This piece hangs a soft gripper finger under the palm. Measure from the outer end of the palm's flat seat, on its centreline: inward along the seat, and down from it.

The palm is 27 mm wide, and its seat is flat for 15 mm inward. Two M2 × 10 screws come down through its 5 mm plate, 5 mm inward and 10.5 mm to each side.

The finger's root block ends in a T, which runs from 2 to 10 mm inward. Its head is 13 mm wide, from 0.6 to 2.8 mm down. Its neck is 9 mm wide, down to 5.8 mm, where the block widens to 15 mm. The finger pulls 32 N outward and 15 N down, 21.5 mm below the seat and 5 mm beyond its end. It is used indoors, and we build 40 a year.

The block is wider than its neck on both sides of the joint, so the T cannot drop in from above. It slides into a fork from the inner end. The outer end is closed by a 1.8 mm wall, which the finger's outward pull works against.

Two ledges, 2.6 mm thick, reach 1.8 mm under the head on each side. There is 0.2 mm of play a side and 0.4 mm below, filled with epoxy. The head stays below the top face, so only the saddle seats on the palm.

The pull pries about the outer edge: (32 × 21.5 − 15 × 5) / 5 mm = 123 N on two screws. Nuts in hexagon pockets therefore bear on 3 mm shoulders, and glue only keeps them in place. At 5.4 mm high, the saddle hides the screw ends.

It is PETG, filament printed flat with the T-slot opening upward, so the ledges need no support.

CAD program (CadQuery, mm):

```python
"""Saddle. A fork that reaches under the root block's head and is bonded there. It is screwed flat under the palm.
The outer end of the palm's seat, on its centreline, is at (0, 0, SEAT_H). Inward is -X, and down is -Z."""

import math

import cadquery as cq

FIT = 0.2  # a side, between printed pieces
LEAD_IN = 0.5
MOUTH_EDGE = 0.3  # the lead-in of small holes
PALM_W = 27
SCREW_X, SCREW_Y = -5, 10.5
SCREW_HOLE = 2.4  # ISO 273 medium fit for M2
SEAT_H = 22.5  # up to the palm
NECK_W, HEAD_W, HEAD_END = 9, 13, -2
SADDLE_L, SADDLE_H = 10.5, 5.4
LEDGE_T, LEDGE_PLAY = 2.6, 0.4  # epoxy fills the play
NUT_SHOULDER = 3  # between the nuts and the palm
NUT_AF = 4
NECK_Z = SEAT_H - SADDLE_H - LEDGE_PLAY
HEAD_Z = SEAT_H - SADDLE_H + LEDGE_T
SCREW_SPOTS = [(SCREW_X, -SCREW_Y), (SCREW_X, SCREW_Y)]


def t_head(play, top):
    """Section of the root block's neck and head, seen along the finger."""
    neck, head = NECK_W / 2 + play, HEAD_W / 2 + play
    return [
        (-neck, NECK_Z),
        (neck, NECK_Z),
        (neck, HEAD_Z),
        (head, HEAD_Z),
        (head, top),
        (-head, top),
        (-head, HEAD_Z),
        (-neck, HEAD_Z),
    ]


def nut_pocket(af, depth):
    """Room for a captive nut, from its shoulder downward, with a lead-in."""
    flare = 3 * MOUTH_EDGE
    corners = (af + FIT) / math.cos(math.radians(30))
    mouth_af = af + FIT + 2 * flare * math.tan(math.radians(30))
    mouth_corners = mouth_af / math.cos(math.radians(30))
    mouth = (
        cq.Workplane("XY", origin=(0, 0, MOUTH_EDGE - depth))
        .polygon(6, corners)
        .workplane(offset=-flare)
        .polygon(6, mouth_corners)
        .loft(ruled=True)
    )
    return cq.Workplane("XY").polygon(6, corners).extrude(MOUTH_EDGE - depth).union(mouth)


saddle = cq.Workplane("XY", origin=(-SADDLE_L, 0, SEAT_H - SADDLE_H)).box(
    SADDLE_L, PALM_W, SADDLE_H, centered=(False, True, False)
)

# T-slot with a lead-in
slot = (
    cq.Workplane("YZ", origin=(HEAD_END + FIT, 0, 0))
    .polyline(t_head(FIT, SEAT_H))
    .close()
    .extrude(-SADDLE_L)
)
saddle = (
    saddle.cut(slot)
    .faces("<X")
    .edges("|Z")
    .filter(lambda e: abs(e.Center().y) < SCREW_Y)
    .chamfer(LEAD_IN)
)

# Screw holes, and nut pockets from below
saddle = (
    saddle.copyWorkplane(cq.Workplane("XY", origin=(0, 0, SEAT_H)))
    .pushPoints(SCREW_SPOTS)
    .cskHole(SCREW_HOLE, SCREW_HOLE + 2 * MOUTH_EDGE, 90)
)
pocket = nut_pocket(NUT_AF, SADDLE_H - NUT_SHOULDER)
for x, y in SCREW_SPOTS:
    saddle = saddle.cut(pocket.translate((x, y, SEAT_H - NUT_SHOULDER)))

result = saddle
```
